A camera ring tilts inside the nose of a model aircraft, between two housing halves. Each half needs a bearing for one of the ring's pins, and both bearings are the same part.

Distances are outward from the ring's centre, and aft from its tilt axis. The pin is 3.9 mm in diameter; it starts at a shoulder 44.4 mm out and ends 48 mm out. The housing has two bosses whose faces are 47.4 mm out. One, 27 mm aft, takes a 2.2 mm screw from inside. The other, 19 mm aft, has a 2 mm peg that points inward for 1.5 mm. Round the pin, the dome's wall stands 48.5 mm from the dome's axis, and the bearing must clear it at rest.

The ring turns 85 degrees each way and must run freely without grease. In flight it pushes sideways with up to 6 N; hard landings push more. The yearly number is 4000.

Acetal runs dry on a plastic pin and springs back when bent, so one moulding can be bearing and bracket.

It is a flat strip, 35 x 15 x 1.6 mm. Its outer face lies on both bosses; one screw holds it and the peg stops it turning. At the pin a 7.2 mm bush adds 1.2 mm inward. That makes the bore 2.8 mm long and leaves 0.2 mm to the ring's shoulder. The bore is 4.15 mm, an easy fit on the 3.9 mm pin.

The strip is free for 19 mm ahead of the peg. It gives 19³ / (3 x 2800 x 5.1) = 0.16 mm per newton, so from about 2 N sideways the pin's tip touches the dome, 0.5 mm beyond it. That adds some friction in hard flying, but it also keeps the opposite pin, which reaches 3.4 mm into its clip, from coming out.

The model, in CadQuery:

```python
"""Pivot clip: x runs aft from the tilt axis, z outward from the strip's inner face, which lies 45.8 mm from the ring's centre."""

import cadquery as cq

SCREW_HOLE = 2.4
PIVOT_D = 4
CLIP_W = 15
CLIP_T = 1.6
CLIP_PEG_Y = 19
CLIP_SCREW_Y = 27
CLIP_BUSH = (7.2, 1.2)

X0, X1 = -4.2, CLIP_SCREW_Y + 4

strip = (
    cq.Workplane("XY")
    .center((X0 + X1) / 2, 0)
    .rect(X1 - X0, CLIP_W)
    .extrude(CLIP_T)
    .edges("|Z")
    .fillet(3)
)
bush = cq.Workplane("YX").circle(CLIP_BUSH[0] / 2).extrude(CLIP_BUSH[1], taper=1)

part = strip.union(bush)
for x, d in ((0, PIVOT_D + 0.15), (CLIP_PEG_Y, 2.2), (CLIP_SCREW_Y, SCREW_HOLE)):
    part = part.faces(">Z").workplane(origin=(0, 0, CLIP_T)).pushPoints([(x, 0)]).hole(d)

result = part
```
